A servo motor hangs on the outside of a belt housing and is shifted 2 mm either way to tension the belt; this piece, inside the housing, takes its four M5 screws and moves with them. The screws lie at 45 degrees on a 70 mm circle round the shaft and reach 6 mm past the housing's 6 mm floor. The pocket is 66.8 mm high, centred on the shaft, and its end wall stands 36 mm from the shaft's middle position, with 6 mm corner radii. A pulley 42 mm across must pass through on assembly, and its flange later runs 9 mm above the floor. The belt pulls up to 199 N at peak torque on top of its tension. 600 are needed a year.

Loose nuts would turn and drop inside the pocket, so one plate holds all four threads. At 66 mm square it has 0.4 mm above and below: it slides along the pocket but cannot turn while a screw is tightened. Shifted 2 mm outward it still has 1 mm to the end wall, and corners of 5.5 mm radius follow those of the pocket.

I take S235 steel, 6.35 mm thick. The screws then engage over 6 mm, more than their own diameter, and steel threads stand the repeated loosening that belt tension asks for. The plate stays 2.65 mm below the pulley's flange.

Outline and the 44 mm opening, which lets the 42 mm pulley through, are cut by laser; the four holes are then drilled and tapped. There is nothing to bend.

CAD program (build123d, mm):

```python
"""Motor plate. Lies inside the housing, takes the motor's screws and slides with them."""

import math
from build123d import *

PULLEY_PASS = 44
MOTOR_PLATE, MOTOR_PLATE_T, MOTOR_PLATE_R = 66, 6.35, 5.5
MOTOR_CIRCLE = 70


def diagonals(circle, y=0, z=0):
    """Four places at 45 degrees on a bolt circle."""
    half = circle / 2 * math.cos(math.radians(45))
    return [(y + u * half, z + v * half) for u, v in ((1, 1), (-1, 1), (-1, -1), (1, -1))]


def level(z, places, way=Rot(0, 0, 0), shift=0):
    """Places (x, y) on the level face at z."""
    return [Pos(x + shift, y, z) * way for x, y in places]


class Bore(BasePartObject):
    """A plain hole into the face, with a lead-in if asked."""

    def __init__(self, d, deep, lead_in=0):
        hole = Solid.make_cylinder(d / 2, deep, Plane.XY.offset(-deep))
        if lead_in:
            hole += Solid.make_cone(d / 2, d / 2 + lead_in, lead_in, Plane.XY.offset(-lead_in))
        super().__init__(hole, mode=Mode.SUBTRACT)


with BuildPart() as plate:
    with BuildSketch():
        RectangleRounded(MOTOR_PLATE, MOTOR_PLATE, MOTOR_PLATE_R)
        Circle(PULLEY_PASS / 2, mode=Mode.SUBTRACT)
    extrude(amount=MOTOR_PLATE_T)
    with Locations(*level(MOTOR_PLATE_T, diagonals(MOTOR_CIRCLE))):
        Bore(5, MOTOR_PLATE_T)

result = plate.part
```
